Inside a robot's wrist joint, this part holds the motor's stator, the shaft's rear bearing, the brake and, past the brake, the encoder carrier. With z from the joint's front seam:
an end shield closes it at z 32, with a 50.02 mm spigot 1.5 mm long and four M2.5 threads at radius 27.5 (45°, 135°, 225°, 311°). The stator is 50 mm across at z 37 to 47, its copper reaching 49.7. The bearing, 27 × 4 mm, starts at z 50, with a 1 mm spring washer behind it. The brake, 46 × 12 mm and 0.35 N m, seats at z 55 on three M2.5 screws at radius 20 (0°, 120°, 240°). The carrier seats at z 76 with a 47.47 mm pilot and three M2.5 screws at radius 26.5 (0°, 110°, 250°). Motor leads and plug leave at 180°. All must pass a 60.6 mm bore; 6,000 a year.

Four things have to share one axis, so I make their seats in one piece: a die-cast A380 cup with three legs reaching past the brake. Legs, not a closed sleeve, save metal and leave the 180° side open, where a slot 13 mm wide lets the plug out.

The lathe then cuts the seats. The stator is bonded into a 50.05 mm bore against a narrow shoulder at z 47, and the end shield's spigot enters the same bore. The bearing's seat is 5 mm deep for a 4 mm bearing, which leaves the spring washer its room. The floor is 4 mm thick and carries the brake's threads.

Four posts that swell out of the sleeve's wall guide the long screws to the end shield, with their heads sunk below the brake's face. With 0.8° of draft the legs grow to about 60.2 mm across at the open end, which just passes the 60.6 mm bore.

The part in FreeCAD (millimetres):

```python
"""Small motor case."""

import math
import FreeCAD as App
import Part
from FreeCAD import Vector

BOND = 0.05
LEAD_IN = 0.4
STOCK = 0.4  # on the machined faces of die castings
CORE = {2: 1.6, 2.5: 2.05, 3: 2.5, 4: 3.3, 5: 4.2, 6: 5, 8: 6.8, 10: 9, 12: 11}
CAP_HEAD = {2: (3.8, 1.5), 2.5: (4.5, 2), 3: (5.5, 2.5), 4: (7, 3), 5: (8.5, 4), 6: (10, 5), 8: (13, 6)}  # ISO 4762: head, key


class Small:
    """Sizes of the wrist joints J4 to J6. z runs from the front seam to the cap, +x (0 degrees) toward the housing's branch."""

    d, length = 80, 95
    # strain wave gear of size 17
    spline_top = 27
    # motor and its case
    case_d, shield_top, case_top, case_floor, post_circle, post_m = 60, 33.5, 55, 4, 55, 2.5
    stator_d, stack_z, stack_l = 50, 37, 10
    ball_d, ball_w = 27, 4  # 6704
    # brake, encoders and board
    brake_d, brake_l, brake_circle = 46, 12, 40


CASE_WALL = 2.6
PILOT = 1.5
WAVE_GAP = 1
SHAFT_SEAL_W = 4
CORNER_ANGLES, LEG_ANGLES = (45, 135, 225, 311), (0, 110, 250)  # uneven, so that case, carrier, read head and board fit one way only
LEG_W, LEG_L = 6.4, 10
LEG_H = 9
Z_AXIS = Vector(0, 0, 1)


def polar(r, angle):
    return r * math.cos(math.radians(angle)), r * math.sin(math.radians(angle))


def circle_of(d, n, start=0):
    return [polar(d / 2, start + 360 * k / n) for k in range(n)]


def on_circle(d, angles):
    return [polar(d / 2, angle) for angle in angles]


def lean(height, angle):
    return height * math.tan(math.radians(angle))


def chamfered(corners):
    """The points of an outline whose corners (u, v, size) are chamfered."""
    points = []
    for k, (u, v, *size) in enumerate(corners):
        if not size:
            points.append((u, v))
        for other in (corners[k - 1], corners[(k + 1) % len(corners)]) if size else ():
            share = size[0] / math.dist((u, v), other[:2])
            points.append((u + (other[0] - u) * share, v + (other[1] - v) * share))
    return points


def section(corners):
    """Half section (radius, z) of a round piece."""
    points = [Vector(r, 0, z) for r, z in chamfered(corners)]
    return Part.Face(Part.makePolygon(points + points[:1]))


def turned(corners):
    return section(corners).revolve(Vector(0, 0, 0), Z_AXIS, 360)


def arc(a, b, c):
    return Part.Arc(a, b, c).toShape()


def holes(z, at, d, depth, thread=0, counterbore=()):
    """Cutters of like holes down from z. Tapped ones have their major diameter d over the length of the thread."""
    r = (CORE[d] if thread else d) / 2
    wide, step = (d / 2, thread) if thread else (counterbore[0] / 2, counterbore[1])
    cutter = turned([(0, 0), (wide, 0), (wide, -step), (r, -step), (r, -depth), (0, -depth - lean(r, 31))])
    return [cutter.translated(Vector(x, y, z)) for x, y in at]


def tapped_through(z, at, m, thickness):
    return holes(z, at, m, thickness + 0.3, thread=thickness)


def over_brake(j, height=0):
    return j.case_top + j.brake_l + height


def ball_levels(j):
    """z of the front and of the rear rotor bearing."""
    return j.spline_top + SHAFT_SEAL_W + 1, j.case_top - WAVE_GAP - j.ball_w


def case_z(j):
    return j.shield_top - PILOT


def post_points(j):
    return on_circle(j.post_circle, CORNER_ANGLES)


def leg_points(j):
    return on_circle(j.brake_d + 7, LEG_ANGLES)


def carrier_pilot(j):
    return j.brake_d + 1.5


CASE_DRAFT = 0.8


def case_outline(j, z, inset=0):
    """The stator's sleeve with its four posts; inset is 0 at its wide end."""
    r = j.stator_d / 2 + CASE_WALL + 0.4
    post_r, post, blend = j.post_circle / 2, (j.case_d - j.post_circle) / 2, 1.5
    # angle between a post and the centres of its two fillets
    side = math.degrees(math.acos(((r + blend) ** 2 + post_r ** 2 - (post + blend) ** 2) / (2 * (r + blend) * post_r)))

    def at(radius, angle):
        return Vector(*polar(radius, angle), z)

    edges = []
    for k, angle in enumerate(CORNER_ANGLES):
        following = CORNER_ANGLES[k + 1] if k + 1 < len(CORNER_ANGLES) else CORNER_ANGLES[0] + 360
        centre = at(post_r, angle)
        ends = []
        for a in (angle - side, angle + side):
            f = at(r + blend, a)
            on_sleeve = at(r - inset, a)
            on_post = centre + (f - centre) * ((post - inset) / (post + blend))
            inward = (on_sleeve - f) + (on_post - f)
            middle = f + inward * ((blend + inset) / inward.Length)
            ends.append((on_sleeve, middle, on_post))
        (s1, m1, p1), (s2, m2, p2) = ends
        edges += [arc(s1, m1, p1),
                  arc(p1, at(post_r + post - inset, angle), p2),
                  arc(p2, m2, s2),
                  arc(s2, at(r - inset, (angle + following) / 2), at(r - inset, following - side))]
    return Part.Wire(edges)


def rounded_rectangle(w, l, r, z):
    u, v = w / 2 - r, l / 2 - r
    corners = []
    for x, y, start in ((u, v, 0), (-u, v, 90), (-u, -v, 180), (u, -v, 270)):
        corners.append([Vector(x, y, z) + Vector(*polar(r, start + turn), 0) for turn in (0, 45, 90)])
    edges = []
    for k, corner in enumerate(corners):
        edges += [arc(*corner), Part.LineSegment(corner[2], corners[(k + 1) % 4][0]).toShape()]
    return Part.Wire(edges)


def motor_case_section(j):
    """What the lathe leaves: the seats of stator, rear bearing, brake and encoder carrier."""
    stator, ball, brake, pilot = (j.stator_d + BOND) / 2, j.ball_d / 2, j.brake_d / 2 + 0.3, carrier_pilot(j) / 2
    stack, hub, legs = j.stack_z + j.stack_l, ball_levels(j)[1], over_brake(j, LEG_H)
    return [(j.d / 2, case_z(j)), (stator, case_z(j), LEAD_IN), (stator, stack), (stator - 1.6, stack), (stator - 1.6, hub), (ball, hub, LEAD_IN), (ball, j.case_top, 0.3),
            (brake, j.case_top), (brake, legs - 2), (pilot, legs - 2), (pilot, legs, 0.3), (j.d / 2, legs)]


def motor_case_casting(j):
    """A cup for the stator, with three legs that reach past the brake."""
    z0, z1, floor, hub = case_z(j) - STOCK, j.case_top + STOCK, j.case_top - j.case_floor, ball_levels(j)[1] - STOCK
    stator, ball, end = j.stator_d / 2 - 0.3, j.ball_d / 2 - 0.3, over_brake(j, LEG_H) + STOCK
    leg = Part.makeLoft([rounded_rectangle(LEG_W + 2 * more, LEG_L + 2 * more, 2.8 + more, z)
                         for z, more in ((z0, lean(end - z0, CASE_DRAFT)), (end, 0))], True, True)
    leg.translate(Vector((j.brake_d + LEG_W) / 2, 0, 0))
    casting = Part.makeLoft([case_outline(j, z0), case_outline(j, z1, lean(z1 - z0, CASE_DRAFT))], True, True)
    casting = casting.fuse([leg.rotated(Vector(0, 0, 0), Z_AXIS, angle) for angle in LEG_ANGLES]).removeSplitter()
    return casting.cut(turned([(0, z0), (stator, z0), (stator - lean(floor - z0, 1.6), floor, 0.8), (ball + 3, floor), (ball + 2.6, hub), (ball, hub), (ball - 0.3, z1), (0, z1)]))


def motor_case_holes(j):
    """The screws that hold the case, the brake and the encoder carrier."""
    m = j.post_m
    return (holes(j.case_top + STOCK, post_points(j), m + 0.3, j.case_top + STOCK - case_z(j), counterbore=(CAP_HEAD[m][0] + 1.5, j.case_floor + STOCK - 1))
            + tapped_through(j.case_top, circle_of(j.brake_circle, 3), m, j.case_floor)
            + holes(over_brake(j, LEG_H), leg_points(j), m, 9, thread=7.5))


def lead_slot_z(j):
    return j.stack_z + j.stack_l - 0.5


def lead_slot(j):
    """The motor's leads leave the case here; it passes their plug."""
    length, width = 31, 13
    x, z, straight = -j.brake_d / 2 - 10, lead_slot_z(j), length - width
    slot = Part.makeBox(straight, width, j.length, Vector(x - straight / 2, -width / 2, z))
    ends = [Part.makeCylinder(width / 2, j.length, Vector(x + side * straight / 2, 0, z)) for side in (-1, 1)]
    return slot.fuse(ends).removeSplitter()


j = Small

part = motor_case_casting(j)
part = part.common(turned(motor_case_section(j)))
part = part.cut(lead_slot(j))
part = part.cut(motor_case_holes(j))

result = part.removeSplitter()
Part.show(result)
```
